A service robot holds its tray on two fixed arms. This is the member between shoulder and forearm, hidden in a plastic sleeve.

- Datum: middle of the forearm's top face at the elbow. The forearm is a level steel tube, 20 mm wide, running forward.
- Upper end: the flat underside of a steel shoulder plate, 151 mm above the datum. The member's axis leans 17° inward, toward the body, and so arrives 46 mm inboard.
- Both joints are permanent, and both faces are level.
- Load: 100 N on the tray, 258 mm ahead of the datum, all on one arm.
- The sleeve leaves 60 mm fore and aft.
- 300 a year, for left and right arms.

The load sits far ahead of the arm, so the member mainly bends fore and aft, with 100 N × 0.258 m = 26 N m along its whole length. I therefore use rectangular steel tube with its long side that way: 20 × 30 × 3 mm. The section modulus is about 1,700 mm³, so the stress is 15 MPa. The sideways lean adds 4.6 N m at the top, another 3 to 4 MPa. The 20 mm side matches the forearm's width, so the tube's walls stand over the forearm's walls.

Mild steel tube is sawn to length and welded at both ends. As both seats are level and the axis leans 17°, the ends are two parallel mitres, 158 mm apart along the axis. One saw setting makes both, and the same piece turned half round serves the other arm. It has no holes to weaken it.

The model, in CadQuery:

```python
"""Upper arm tube. The origin is the middle of its lower end, on the forearm's top face; z runs up the tube's own axis, which leans 17 degrees from the vertical, toward -x, once the tube stands on that face."""

import math
import cadquery as cq

BEAM = (164, 60, 12)
BEAM_Z = 938
BEAM_TOP = BEAM_Z + BEAM[2]
ARM_SLANT = 17
TUBE_W = 20
TUBE_H = 30
TUBE_WALL = 3
FOREARM_Z = 769
FOREARM_TOP = FOREARM_Z + TUBE_H


def tan(degrees):
    return math.tan(math.radians(degrees))


def tube(w, h, wall, length, z=0):
    plane = cq.Workplane("XY", origin=(0, 0, z))
    outer = plane.rect(w, h).extrude(length).edges("|Z").fillet(1.5 * wall)
    inner = plane.rect(w - 2 * wall, h - 2 * wall).extrude(length).edges("|Z").fillet(wall / 2)
    return outer.cut(inner)


UPPER_TUBE_L = (BEAM_TOP - FOREARM_TOP) / math.cos(math.radians(ARM_SLANT))

# side view of the space between the two slanted ends, wider than the tube
rise = TUBE_W * tan(ARM_SLANT)
between_ends = (
    cq.Workplane("XZ")
    .polyline([
        (-TUBE_W, rise),
        (TUBE_W, -rise),
        (TUBE_W, UPPER_TUBE_L - rise),
        (-TUBE_W, UPPER_TUBE_L + rise),
    ])
    .close()
    .extrude(TUBE_H, both=True)
)

result = tube(TUBE_W, TUBE_H, TUBE_WALL, UPPER_TUBE_L + 20, z=-10).intersect(between_ends)
```
